- The rail on which both jaws of a cup gripper slide. Each jaw wraps one long edge, bearing on top and underneath.
- Datum: the tops of two aluminium horns on the frame. They are 8 mm wide and run from 7 to 22 mm either side of the centre, each with an M3 thread at 11.5 mm.
- Between the horns a pinion turns, its top 3.25 mm below the datum.
- The jaws' slides are 33.5 mm long, travel 10.5 mm and will be grooved to suit. Their upper lips pass over the whole top, almost to the middle.
- Room: 17 mm across, 6 mm up from the datum.
- Each jaw brings a tilting moment of 3.3 N m.
- Play must stay within a few hundredths for years; light grease, some coffee vapour.
- Annual quantity: 800.

The moment puts 3.3 / 0.0335 ≈ 100 N on each end of a slide, always on the same edges, so wear decides the material. The bar is 420 stainless, milled, hardened to about 50 HRC and ground on its top and bottom faces. Grinding also holds the thickness that sets the jaws' play.

It is 44 mm long, the full span of the horns, so a slide stays on it over its 10.5 mm stroke. At 16 mm wide it overhangs the 8 mm horns by 4 mm on each side, and the jaws' lower lips run there. It is 5 mm thick, stiff enough to bridge the 14 mm gap over the pinion.

Two M3 screws hold it at 11.5 mm from the centre. Their heads would foul the upper lips, so they sit in counterbores 6 mm wide and 3.2 deep. A 3 mm head ends 0.2 mm below the ground face, with 1.8 mm of steel under it.

The model, in CadQuery:

```python
"""Guide bar. It lies along x; the horns' tops, on which it sits, are at z = 201."""

import cadquery as cq

CLEAR = {2: 2.4, 2.5: 2.9, 3: 3.4, 4: 4.5, 5: 5.5, 6: 6.6}
HEAD = {2: 3.8, 2.5: 4.5, 3: 5.5, 4: 7, 5: 8.5, 6: 10}
FRAME_W = 44
FRAME_END = 193
GEAR_W = 5
GUIDE_W = 16
GUIDE_H = 5
GUIDE_SCREW_X = 11.5
GUIDE_SINK = 3.2
JAW_LIP = 3
RACK_TOP = FRAME_END + GEAR_W
GUIDE_Z = RACK_TOP + JAW_LIP

result = (
    cq.Workplane("XY", origin=(0, 0, GUIDE_Z))
    .box(FRAME_W, GUIDE_W, GUIDE_H, centered=(True, True, False))
    .faces(">Z")
    .workplane()
    .pushPoints([(GUIDE_SCREW_X, 0), (-GUIDE_SCREW_X, 0)])
    .cboreHole(CLEAR[3], HEAD[3] + 0.5, GUIDE_SINK)
)
```
